- Holds antennas and battery leads at a quadcopter's tail, and gives in a crash.
- Datum: aircraft centre at floor level; x forward, y left, z up.
- Held by two posts, 6.3 mm across, at (−88.5, ±10.2), between plates at z = 4.5 and 30.5.
- SMA jack: 6.35 mm thread, 8 mm hexagon behind the wall, leaning back 45 degrees at (−119.3, 0, 19.3). It must not turn.
- Whip: 1.8 mm, from (−96, 14.7, 5), leaning 28 degrees back and 7.4 outward. Blades pass 5 mm from it at z = 32.
- Two 3.8 mm battery leads, side by side at (−86, 0, 27), falling forward at 30 degrees; a 2.5 mm cable tie takes their pull.
- Also wanted, each side: a place for a 2.4 mm antenna tube and for the end of a T antenna under 5 mm thick.
- Propeller discs: radius 90 mm round (−100, ±114).
- 20,000 a year.

So many jobs in one soft piece call for moulding, and TPU bends where a hard bracket would snap. Two side walls, about 3 mm thick with a large window each, are drawn by slides; a core forms the room between them.

Two sleeves slide over the posts. Their bores measure 6.3 mm at the foot and widen upward by the 0.7 degree draft, so they fit closely only at the bottom. The plates shut them in.

A 3 mm roof slopes at 45 degrees for the jack. Two ribs beneath it, 8.3 mm apart, stop the hexagon turning. The whip lies in a 1.85 mm groove whose mouth is only 1.3 mm, so it can't slip out sideways, and is held up to z = 27, just below the blades. The groove is 0.05 mm wider than the whip, so flexible cyanoacrylate on primer keeps it from sliding lengthwise.

A sloping saddle with a slot at each side takes the leads and their tie. Slotted sockets, 2.4 mm by 6 mm deep, hold antenna tubes, and slit eyes with a 5 mm bore hold a T antenna. A round knob tops each wall.

The sockets stand upright. If they pointed outward, 35 degrees above level, a straight tube would enter the propeller disc at y = 24 with its underside at z = 31.8, and the blades would strike it. Upright, with their mouths at y = ±18.7, they keep the tubes 4 mm from the blades. Their slots face outward, so that the soft lips spread and let the slides out; at 1.6 mm they are still too narrow for a tube to slip through.

The model, in build123d:

```python
"""Tail mount."""

import math
from build123d import *

ON_FLOOR = (Align.CENTER, Align.CENTER, Align.MIN)
FROM_TOP = (Align.CENTER, Align.CENTER, Align.MAX)
SIDES = (-1, 1)
GUARD_T = 2.5
BOTTOM_T = 2
ROOM_H = 26
Z_DECK = GUARD_T + BOTTOM_T
Z_ROOF = Z_DECK + ROOM_H
STANDOFF_D = 6.3
TAIL_POST = (-88.5, 10.2)
TAIL_POSTS = [(TAIL_POST[0], s * TAIL_POST[1]) for s in SIDES]
TIE_W = 2.5
TIE_T = 0.8
MOUNT_Y, MOUNT_WALL, MOUNT_PLAY, MOUNT_DRAFT = 13.5, 3, 0.3, 0.7
MOUNT_INSIDE = MOUNT_Y - MOUNT_WALL
MOUNT_SIDE = [(-90.5, 6.3, 0), (-90.5, Z_ROOF, 0), (-98.5, Z_ROOF, 0), (-100.5, 35, 0), (-105.5, 35, 2), (-120.5, 20, 4), (-120.5, 4, 1), (-110, 1.6, 25)]
MOUNT_WINDOW = [(-95.7, 7.8, 1.5), (-95.7, 21.5, 1), (-104.5, 21, 3), (-112.5, 9.5, 4), (-109, 4.8, 3.5)]
ROOF_END, ROOF_CREST, ROOF_CREST_R, ROOF_FRONT_X = -1.5, 24.5, 2.5, -100.5  # its end and crest lie down and up the slope from the SMA jack
SLEEVE_D, SLEEVE_BELLY = 9.3, 20  # at its foot, where the bore closes on the standoff; height of its widest place
KNOB_AT, KNOB_LEAN, KNOB_SPLAY, KNOB_D, KNOB_L, KNOB_EDGE = (-100.8, 12.4, 38), 18, 26, 9.6, 14, 2.4  # from the middle of its crown
KNOB_POCKET_AT, KNOB_POCKET_D, KNOB_POCKET_H = (-98.3, 8.4), 3.2, 4.5  # cored from below
SPOUT_AT, SPOUT_D = (-98, 18.7, 29.5), 5.6  # slotted sockets for a pair of antenna tubes, from the middle of the mouth; upright, so that the blades pass 4 mm from the tubes
SPOUT_BORE, SPOUT_DEPTH, SPOUT_SLOT = 2.4, 6, 1.6
SPOUT_FLOOR, SPOUT_LIP = 1.6, 2  # thickness under the bore; reach of the lips outward from its axis
EYE_AT, EYE_Y, EYE_D, EYE_BORE, EYE_SLIT, EYE_SLIT_ANGLE = (-119.5, 7.5), 16.3, 9, 5, 1.5, 25  # slit eyes for a T antenna
LEAD_GRIP, LEAD_GRIP_SLOPE, SADDLE = (-86, 0, 27), 30, (9, 14, 2.5)  # where the battery leads are tied to the mount
SMA_AT, SMA_LEAN = (-119.3, 0, 19.3), 45
SMA_D = 6.35
SMA_AF = 8
SMA_NUT_T = 2
SMA_SEAT_D, SMA_RIB_W, SMA_RIB_END = 11.5, 2, 6  # two ribs under the roof keep the jack from turning
WHIP_AT = (-96, 14.7, 5)
WHIP_LEAN = 28
WHIP_SPLAY = 7.4
GUIDE_W, GUIDE_FROM, GUIDE_TO = 4.6, 2, 25.5  # the guide holds the whip up to the plane of the blades, which pass 5 mm from it
GUIDE_BORE, GUIDE_MOUTH, GUIDE_LIP = 1.85, 1.3, 1.4  # its groove closes over the whip
BATTERY_LEAD_D = 3.8


def both_halves(half):
    """The corners of an outline that is symmetric about the X axis."""
    return [*half, *((x, -y, *r) for x, y, *r in reversed(half) if y)]


def rounded(corners, radius=0):
    """A flat outline with a radius at each corner: its own, or else the one given."""
    if sum(a[0] * b[1] - b[0] * a[1] for a, b in zip(corners, corners[1:] + corners[:1])) < 0:
        corners = corners[::-1]
    points, bends = [Vector(*c[:2]) for c in corners], []
    for k, (corner, at) in enumerate(zip(corners, points)):
        r = corner[2] if len(corner) > 2 else radius
        back, on = (points[k - 1] - at).normalized(), (points[(k + 1) % len(points)] - at).normalized()
        half = math.acos(back.dot(on)) / 2
        reach, cut = r / math.tan(half), r / math.sin(half) - r
        bends.append((at + back * reach, at + (back + on).normalized() * cut, at + on * reach))
    edges = []
    for bend, following in zip(bends, bends[1:] + bends[:1]):
        if (bend[2] - bend[0]).length > 0:
            edges.append(Edge.make_three_point_arc(*bend))
        edges.append(Edge.make_line(bend[2], following[0]))
    return Face(Wire(edges))


def turned(profile):
    """Half a section, as (radius, z), ready to be revolved about Z."""
    with BuildSketch(Plane.XZ, mode=Mode.PRIVATE) as section:
        Polygon(*profile, align=None)
    return section.sketch


SMA_PLACE = Location(SMA_AT) * Rot(0, -SMA_LEAN, 0)
WHIP_PLACE = Location(WHIP_AT) * Rot(0, -WHIP_LEAN, 0) * Rot(-WHIP_SPLAY, 0, 0)
GRIP_PLACE = Location(LEAD_GRIP) * Rot(0, LEAD_GRIP_SLOPE, 0)
KNOB_PLACE = Location(KNOB_AT) * Rot(0, -KNOB_LEAN, 0) * Rot(-KNOB_SPLAY, 0, 0)
SPOUT_PLACE = Location(SPOUT_AT) * Rot(0, 0, 90)  # its X axis, and so the slot, points outward


def on_roof(up, depth=0):
    """A point of the tail mount's roof as (x, z): up the slope from the SMA jack, and under the skin."""
    at = (SMA_PLACE * Pos(up, 0, -depth)).position
    return at.X, at.Z


def saddle_corners():
    """The sloping saddle as (x, z): its top from the front back, then its underside."""
    top = [(GRIP_PLACE * Pos(e * SADDLE[0] / 2, 0, -BATTERY_LEAD_D / 2)).position for e in (1, -1)]
    return [*((p.X, p.Z) for p in top), *((p.X, p.Z - SADDLE[2] / math.cos(math.radians(LEAD_GRIP_SLOPE))) for p in reversed(top))]


def mount_room():
    """The room between the tail mount's side walls, which widens downward by the draft."""
    flare = Z_ROOF * math.tan(math.radians(MOUNT_DRAFT))
    with BuildPart(mode=Mode.PRIVATE) as room:
        with BuildSketch(Plane.YZ):
            Polygon(*((y, z) for z, y in both_halves([(Z_ROOF, MOUNT_INSIDE), (0, MOUNT_INSIDE + flare)])), align=None)
        extrude(amount=EYE_AT[0] - EYE_D)
    return room.part


room, draft = mount_room(), math.tan(math.radians(MOUNT_DRAFT))
slope, whip, spout = Plane(SMA_PLACE), Plane(WHIP_PLACE), Plane(SPOUT_PLACE)
with BuildPart() as knob:
    with Locations(KNOB_PLACE):
        Cylinder(KNOB_D / 2, KNOB_L, align=FROM_TOP)
    fillet(knob.edges().filter_by(GeomType.CIRCLE).sort_by(Axis.Z)[-1], KNOB_EDGE)
    split(bisect_by=Plane.XY.offset(Z_ROOF - MOUNT_WALL))
with BuildPart() as socket:
    height, reach = SPOUT_DEPTH + SPOUT_FLOOR, SPOUT_AT[1] + SPOUT_LIP - (MOUNT_Y - 1)
    wall = Plane((SPOUT_AT[0], MOUNT_Y - 1, SPOUT_AT[2] - height / 2), x_dir=(1, 0, 0), z_dir=(0, 1, 0))
    for out in (0, reach):  # it narrows outward by the draft
        with BuildSketch(wall.offset(out)):
            RectangleRounded(SPOUT_D - 2 * out * draft, height - 2 * out * draft, 1)
    loft()
with BuildPart() as sleeve:
    foot, belly = SLEEVE_D / 2, SLEEVE_D / 2 + SLEEVE_BELLY * draft
    revolve(turned([(0, 0), (foot, 0), (belly, SLEEVE_BELLY), (belly - (ROOM_H - SLEEVE_BELLY) * draft, ROOM_H), (0, ROOM_H)]), Axis.Z)
with BuildPart() as mount:
    # the left side wall with its window, knob, socket and eye; then the right one
    with BuildSketch(Plane.XZ.offset(-MOUNT_Y)):
        add(rounded(MOUNT_SIDE))
        add(rounded(MOUNT_WINDOW), mode=Mode.SUBTRACT)
    extrude(amount=MOUNT_WALL)
    add([knob.part, socket.part])
    with Locations(spout):
        Hole(SPOUT_BORE / 2, SPOUT_DEPTH)
        Box(SPOUT_D, SPOUT_SLOT, SPOUT_DEPTH, align=(Align.MIN, Align.CENTER, Align.MAX), mode=Mode.SUBTRACT)
    with Locations(Plane.XZ.offset(-MOUNT_INSIDE) * Location(EYE_AT)):
        depth = EYE_Y - MOUNT_INSIDE
        Cone(EYE_D / 2 - depth * draft, EYE_D / 2, depth, align=FROM_TOP)
        Cone(EYE_BORE / 2 + depth * draft, EYE_BORE / 2, depth, align=FROM_TOP, mode=Mode.SUBTRACT)
    with BuildSketch(Plane.XZ.offset(-EYE_Y)):
        with Locations(EYE_AT):
            Rectangle(EYE_SLIT, EYE_D, rotation=-EYE_SLIT_ANGLE, align=(Align.CENTER, Align.MAX))
    extrude(amount=depth, taper=MOUNT_DRAFT, mode=Mode.SUBTRACT)
    mirror(about=Plane.XZ)
    # guide for the control antenna, across the left window
    with BuildSketch(whip.offset(GUIDE_FROM)):
        root = GUIDE_W / 2 + 2 * GUIDE_W * draft
        add(rounded([(GUIDE_W / 2, GUIDE_LIP, 1), (-GUIDE_W / 2, GUIDE_LIP, 1), (-root, -2 * GUIDE_W, 0), (root, -2 * GUIDE_W, 0)]))
        Circle(GUIDE_BORE / 2, mode=Mode.SUBTRACT)
        Rectangle(GUIDE_MOUTH, GUIDE_W, align=(Align.CENTER, Align.MIN), mode=Mode.SUBTRACT)
    extrude(amount=GUIDE_TO - GUIDE_FROM)
    add(room, mode=Mode.SUBTRACT)
    # sloping roof with the seat of the SMA jack
    with BuildSketch(Plane.XZ):
        eave = on_roof(ROOF_END, MOUNT_WALL)
        ceiling = (eave[0] + (Z_ROOF - eave[1]) / math.tan(math.radians(SMA_LEAN)), Z_ROOF)
        add(rounded([on_roof(ROOF_END), (*on_roof(ROOF_CREST), ROOF_CREST_R), (ROOF_FRONT_X, Z_ROOF), ceiling, eave]))
    extrude(amount=MOUNT_INSIDE + 1, both=True)
    with Locations(slope):
        Cylinder(SMA_SEAT_D / 2, MOUNT_WALL, align=FROM_TOP)
        Hole((SMA_D + MOUNT_PLAY) / 2, MOUNT_WALL)
    with BuildSketch(*[Plane.XZ.offset(s * (SMA_AF + MOUNT_PLAY + SMA_RIB_W) / 2) for s in SIDES]):
        under = MOUNT_WALL + SMA_NUT_T
        add(rounded([eave, on_roof(SMA_RIB_END, MOUNT_WALL), on_roof(SMA_RIB_END / 2, under), on_roof(ROOF_END, under)]))
    extrude(amount=SMA_RIB_W / 2, both=True)
    with Locations(*[(KNOB_POCKET_AT[0], s * KNOB_POCKET_AT[1], Z_ROOF) for s in SIDES]):
        Cone(KNOB_POCKET_D / 2, KNOB_POCKET_D / 2 - KNOB_POCKET_H * draft, KNOB_POCKET_H, align=ON_FLOOR, mode=Mode.SUBTRACT)
    # saddle for the battery leads, with an upright slot for their tie on each side
    with BuildSketch(Plane.XZ):
        add(rounded(saddle_corners()))
    extrude(amount=SADDLE[1] / 2, both=True)
    with Locations((GRIP_PLACE * Pos(0, 0, -(BATTERY_LEAD_D + SADDLE[2]) / 2)).position):
        with GridLocations(0, 2 * BATTERY_LEAD_D + TIE_T, 1, 2):
            Box(TIE_W + SADDLE[2] / 2 + MOUNT_PLAY, TIE_T + MOUNT_PLAY, SADDLE[0], mode=Mode.SUBTRACT)
    # sleeves for the rear standoffs
    with Locations(*[(x, y, Z_DECK) for x, y in TAIL_POSTS]):
        add(sleeve.part)
        Cone(STANDOFF_D / 2, STANDOFF_D / 2 + ROOM_H * draft, ROOM_H, align=ON_FLOOR, mode=Mode.SUBTRACT)

result = mount.part
```
